The outer face of a robot's drive wheel needs a cover, 100 a year. It hides the bearing boss and keeps dirt from collecting there. Take the wheel's flat outboard face as zero.

1. The face reaches 63 mm radius; the tyre starts at 64 mm.
2. A boss of 18 mm radius stands 4.2 mm proud in the middle and can centre the cover.
3. Six M3 threads lie on a 57.5 mm radius, 60 degrees apart, the first at 25 degrees. M3 x 10 socket screws are used.
4. The vehicle's casters swing out to 13 mm beyond this face. The cover must not make the vehicle wider than that.
5. It turns at up to 170 rpm, brushes door frames now and then, and is wiped with disinfectant.

No real load acts here, only knocks and wiping. At 100 a year a mould isn't worth making, so I print it in black PA12 powder, which is tough and lets me shape both sides freely.

The cap is 125 mm across, 1.5 mm inside the tyre, and 9 mm high, well within the casters' swing. It is hollow 5 mm deep behind, so the boss has 0.8 mm of room. A 2 mm ring round the boss, with 0.3 mm play, centres the cap before the screws go in.

The rim stays solid under the screws, where they clamp 5.5 mm of nylon. Their heads sit 0.5 mm below the face and can't catch on a door frame, and the outer edge is rounded for the same reason. Four V-shaped recesses, 1.8 mm deep, mark the face and still leave 2.2 mm of wall over the hollow.

CAD program (CadQuery, mm):

```python
"""Hub cap. Its back lies at z = 0, on the outboard face of the wheel's cup.

RIM_OUT (that face) and CUP_BOSS_END (the boss's end) are measured from the tyre's middle."""

import math
import cadquery as cq

CLEAR = {2.5: 2.9, 3: 3.4, 4: 4.5, 6: 6.6, 12: 13}  # clearance holes


def polar(r, angle):
    return r * math.cos(math.radians(angle)), r * math.sin(math.radians(angle))


RIM_OUT = 23
CAP_R, CAP_H, CAP_SCREW_R, CAP_SCREW_SEAT = 62.5, 9, 57.5, 5.5
CAP_SCREW_START, CAP_VEE_START, CAP_VEES = 25, 52, 4
WHEEL_SCREWS = 6
CUP_BOSS_R = 18
CUP_BOSS_END = 27.2
PRINT_WALL = 2

room = CUP_BOSS_END - RIM_OUT + 0.8
cap = (
    cq.Workplane("XZ")
    .polyline([(0, 0), (CAP_R, 0), (CAP_R - 0.5, CAP_H), (0, CAP_H)])
    .close()
    .revolve(360, (0, 0), (0, 1))
    .faces(">Z")
    .edges()
    .fillet(1.2)
)

# hollow behind, with a pilot round the cup's boss
hollow_r = CAP_SCREW_R - 4.5
cap = cap.cut(
    cq.Workplane("XY").circle(hollow_r).circle(CUP_BOSS_R + 0.3 + PRINT_WALL).extrude(room)
)
cap = cap.cut(cq.Workplane("XY").circle(CUP_BOSS_R + 0.3).extrude(room))

# each vee runs from its point, 8 from the middle, out to an arc round the middle
dx, dy = polar(8, 24)
x, y = polar(math.sqrt(hollow_r**2 - dy**2) - dx, 24)
vee = (
    cq.Workplane("XY", origin=(0, 0, CAP_H))
    .moveTo(8, 0)
    .lineTo(8 + x, -y)
    .threePointArc((hollow_r, 0), (8 + x, y))
    .close()
    .extrude(-1.8)
    .edges("|Z")
    .fillet(3)
)
for i in range(CAP_VEES):
    cap = cap.cut(vee.rotate((0, 0, 0), (0, 0, 1), CAP_VEE_START + i * 360 / CAP_VEES))

cap = cap.faces(">Z").workplane(origin=(0, 0, CAP_H)).circle(7).cutBlind(-0.8)
cap = (
    cap.faces(">Z")
    .workplane(origin=(0, 0, CAP_H))
    .polarArray(CAP_SCREW_R, CAP_SCREW_START, 360, WHEEL_SCREWS)
    .cboreHole(CLEAR[3], 2 * 3.1, CAP_H - CAP_SCREW_SEAT)
)

result = cap
```
